Base of a 1U switch; carries all 9.6 kg. 4,000 a year. Datum: left side, port face, underside (x, y, z; mm).
- Cover: sides 0.91 thick, outer faces x0 and x441, from y13; M3 at y19.7/178/333.5/486,z5.4 and y19.7,z37.2. Roof underside z42.79.
- Rails, both sides: M4, y29/106/132/214.5/315.5/395.5/421/494,z5.9/37.2. Earth, left: M4, y450/466,z21.85.
- Front panels: M3 from both sides, y7.3,z9.2/34.5; from below, x67.75/130.25/192.75,y16.6.
- Guides: M3 from below, x262/348/434,y49/124.
- Dividers, 2.4 rivets: x8.6/68.8/129,y262/385/508; x178/227/276/325/374,y458/508.
- Main board, underside z18.5, M3: x9.5/67.75/130.25/192.75/249.5,y74; x10/130/249,y160; x268/348/428,y172; x10/69/129,y228; x146/290/430,y368; heat sinks x161/245/329/366/422,y206/294.
- Fan board, underside z6, M3: x145/429,y383; x179/277/375,y436; x429,y462; x386,y490.
- Fan carriers stop at y449, x168.5/217.5/266.5/315.5/364.5.
- Rear sockets on z7.6: x390, 16.4x26; x408.5, 14.6x9.5; x426, 13.1x6.5.
- Underside flush.

Nearly every interface is a hole in a flat floor or wall, so I fold one sheet into a U. Turret punching and a brake suit 4,000 a year and this many holes. The sheet is DC01, 1.21 mm, zinc-plated after punching.

The walls stand inside the cover's sides and end at z = 41.8, 1 mm under its roof. Two tongues run ahead of y = 13 to carry the front panels' side threads.

M4 threads sit in extruded collars. They give 1.21 + 1.3 = 2.5 mm of thread, where the bare sheet would give under two turns. Boards, heat sinks and cover screws get 44 holes of 4.2 mm for pressed-in standoffs and nuts.

Screws and rivets from below sit in 120° countersinks. For a 5.5 mm head these are 0.64 mm deep, about half the sheet.

Five tabs, 6 mm wide, are lanced up from the floor as fan stops. At the right rear the floor folds up into the socket panel, whose windows clear each socket by 0.3 mm a side.

The part in CadQuery (millimetres):

```python
"""Tray."""

import cadquery as cq

WIDTH, DEPTH, HEIGHT = 441, 520, 43.7
SKIN = 0.91
FLOOR = 1.21
BEND_R = 0.8
ROOF = HEIGHT - SKIN
NOSE = 13
WALL_TOP = 41.8
COLLAR = {3: 1, 4: 1.3}
SINK_ANGLE = 120
SCREW_SINK, SCREW_HOLE = 5.5, 3.3
RIVET_SINK = 4.8
RIVET_HOLE = 2.5
CLINCH_HOLE = 4.2
RACK_YS = (29, 106, 132, 214.5, 315.5, 395.5, 421, 494)
UPPER_Z = 37.2
RACK_LOW_Z, SCREW_LOW_Z = 5.9, 5.4
SIDE_SCREW_YS = (19.7, 178, 333.5, 486)
NOSE_SCREW_Y, NOSE_SCREW_ZS = 7.3, (9.2, 34.5)
LIP_SCREW_Y = 16.6
EARTH_Y = 458
EARTH_PITCH = 16
CAGE_XS = [36.5 + 62.5 * i for i in range(4)]
CAGE_GAPS = [(a + b) / 2 for a, b in zip(CAGE_XS, CAGE_XS[1:])]
BAY_X = 348
GUIDE_Y = 86.5
GUIDE_SIDE = 86
GUIDE_SCREW = 37.5
SUPPLY_WALL_XS = [13.2 + 60.2 * i for i in range(3)]
SUPPLY_RIVET_YS = (262, 385, 508)
FAN_PITCH = 49
FAN_FLANGE = 7.2
FAN_RIVET_YS = (458, 508)
FAN_WALL_XS = [SUPPLY_WALL_XS[-1] + FAN_PITCH * (i + 1) for i in range(5)]
FAN_XS = [x - (FAN_PITCH + FAN_FLANGE) / 2 for x in FAN_WALL_XS]
FLANGE_HOLE = 4.6
WALL_END = DEPTH - FLOOR - 0.2
CARRIER_L = 74
FAN_STOP = (6, 3)
FAN_STOP_X = 14
LUG_L = 3
BOARD_SCREWS = ([(x, 74) for x in (9.5, *CAGE_GAPS, 249.5)] + [(x, 160) for x in (10, 130, 249)]
                + [(x, 228) for x in (10, 69, 129)] + [(x, 172) for x in (268, BAY_X, 428)]
                + [(x, 368) for x in (146, 290, 430)])
FAN_BOARD_Z, FAN_BOARD_T = 6, 1.6
FAN_BOARD_TOP = FAN_BOARD_Z + FAN_BOARD_T
RJ45_X, SFP_X, USB_X = 390, 408.5, 426
FAN_BOARD_SCREWS = [(145, 383), (179, 436), (277, 436), (375, 436), (429, 383), (429, 462), (386, 490)]
CHIP_Y = 250
SWITCH_X = 245
CPU_X = 394
SINK_SCREW_Y = 44
SWITCH_SCREW_XS, CPU_SCREW_XS = (-84, 0, 84), (-28, 28)

# Places on the side walls, as (y, z)
RACK_THREADS = [(y, z) for y in RACK_YS for z in (RACK_LOW_Z, UPPER_Z)]
EARTH_THREADS = [(EARTH_Y + s * EARTH_PITCH / 2, HEIGHT / 2) for s in (-1, 1)]
SIDE_SCREWS = [(SIDE_SCREW_YS[0], UPPER_Z)] + [(y, SCREW_LOW_Z) for y in SIDE_SCREW_YS]
NOSE_SCREWS = [(NOSE_SCREW_Y, z) for z in NOSE_SCREW_ZS]
# Places on the floor, as (x, y)
CHIN_SCREWS = [(x, LIP_SCREW_Y) for x in CAGE_GAPS]
GUIDE_SCREWS = [(BAY_X + i * GUIDE_SIDE, GUIDE_Y + s * GUIDE_SCREW) for i in (-1, 0, 1) for s in (-1, 1)]
FLOOR_RIVETS = [(x - FLANGE_HOLE, y)
                for xs, ys in ((SUPPLY_WALL_XS, SUPPLY_RIVET_YS), (FAN_WALL_XS, FAN_RIVET_YS)) for x in xs for y in ys]
FAN_STOPS = [(x + FAN_STOP_X, DEPTH - CARRIER_L + LUG_L - FLOOR / 2) for x in FAN_XS]
SINK_SCREWS = [(at + x, CHIP_Y + s * SINK_SCREW_Y)
               for at, xs in ((SWITCH_X, SWITCH_SCREW_XS), (CPU_X, CPU_SCREW_XS)) for x in xs for s in (-1, 1)]


def block(xs, ys, zs):
    return (cq.Workplane("XY")
            .box(xs[1] - xs[0], ys[1] - ys[0], zs[1] - zs[0], centered=False)
            .translate((xs[0], ys[0], zs[0])))


def both(size, middle=0):
    return middle - size / 2, middle + size / 2


def folded(outer, inner, bends):
    """Bent sheet, left between two blocks that are rounded at the bends."""
    return outer.edges(bends).fillet(BEND_R + FLOOR).cut(inner.edges(bends).fillet(BEND_R))


def on_left(spots, d, depth):
    """Cylinders from the outer face of the left wall inward."""
    return cq.Workplane("YZ", origin=(SKIN, 0, 0)).pushPoints(spots).circle(d / 2).extrude(depth)


def on_sides(spots, d, depth):
    """Cylinders from the outer faces of both side walls inward."""
    right = cq.Workplane("YZ", origin=(WIDTH - SKIN, 0, 0)).pushPoints(spots).circle(d / 2).extrude(-depth)
    return on_left(spots, d, depth).union(right)


def collars(body, spots, d, pegs=on_sides):
    """Extruded and tapped holes."""
    depth = FLOOR + COLLAR[d]
    return body.union(pegs(spots, d + FLOOR, depth)).cut(pegs(spots, d, depth))


def lance(body, x, y, w, length):
    """A tab cut on three sides of the floor and bent upright; its root is at x, y."""
    bend = (cq.Workplane("YZ", origin=(x - w / 2, y, FLOOR / 2))
            .moveTo(0, -FLOOR / 2).threePointArc((-FLOOR / 2, 0), (0, FLOOR / 2)).close()
            .extrude(w))
    tab = block(both(w - 0.1, x), both(FLOOR, y), (FLOOR / 2, FLOOR / 2 + length))
    return body.cut(block(both(w, x), (y - length, y), (0, FLOOR))).union(bend).union(tab)


RJ45, SFP, USB = (16.4, 25, 26), (14.6, 49.1, 9.5), (13.1, 14, 6.5)
REAR_WINDOWS = [(x, w + 0.6, h + 0.6) for x, (w, _, h) in ((RJ45_X, RJ45), (SFP_X, SFP), (USB_X, USB))]

mid = SKIN + FLOOR / 2
rear_x = (FAN_WALL_XS[-1] + 0.4, WIDTH - 4.2)
notch = DEPTH - 4

tray = folded(block((SKIN, WIDTH - SKIN), (NOSE, DEPTH), (0, WALL_TOP)),
              block((SKIN + FLOOR, WIDTH - SKIN - FLOOR), (NOSE, DEPTH), (FLOOR, WALL_TOP)),
              "|Y and <Z")
for x in (mid, WIDTH - mid):
    tray = tray.union(block(both(FLOOR, x), (2.2, NOSE), (4, WALL_TOP)))  # tongues for port panel and end cap

# Management panel; its wings bear on the last divider and on the side wall
tray = tray.cut(block((rear_x[1], WIDTH), (WALL_END, DEPTH), (0, HEIGHT)))
tray = tray.cut(block((rear_x[0] - 2, WIDTH), (notch, DEPTH), (0, 4)))
tray = tray.union(folded(block(rear_x, (notch, DEPTH), (0, ROOF - 0.2)),
                         block(rear_x, (notch, DEPTH - FLOOR), (FLOOR, ROOF - 0.2)),
                         "|X and >Y and <Z"))
for xs, low in (((FAN_WALL_XS[-1] - 0.8, rear_x[0]), 30), ((rear_x[1], WIDTH - SKIN - 0.5), 4.5)):
    tray = tray.union(block(xs, (DEPTH - FLOOR, DEPTH), (low, ROOF - 0.2)))
for x, w, h in REAR_WINDOWS:
    tray = tray.cut(block(both(w, x), (notch, DEPTH), (FAN_BOARD_TOP - 0.3, FAN_BOARD_TOP - 0.3 + h)))

for x, y in FAN_STOPS:
    tray = lance(tray, x, y, *FAN_STOP)

tray = collars(tray, RACK_THREADS, 4)
tray = collars(tray, EARTH_THREADS, 4, on_left)
tray = collars(tray, NOSE_SCREWS, 3)
tray = tray.cut(on_sides(SIDE_SCREWS, CLINCH_HOLE, FLOOR))

# Countersinks from below; this plane has y first, then x
underside = cq.Workplane("YX")
tray = (tray.copyWorkplane(underside)
        .pushPoints([(y, x) for x, y in CHIN_SCREWS + GUIDE_SCREWS])
        .cskHole(SCREW_HOLE, SCREW_SINK, SINK_ANGLE))
tray = (tray.copyWorkplane(underside)
        .pushPoints([(y, x) for x, y in FLOOR_RIVETS])
        .cskHole(RIVET_HOLE, RIVET_SINK, SINK_ANGLE))
tray = (tray.copyWorkplane(cq.Workplane("XY", origin=(0, 0, FLOOR)))
        .pushPoints(BOARD_SCREWS + SINK_SCREWS + FAN_BOARD_SCREWS)
        .hole(CLINCH_HOLE))

result = tray
```
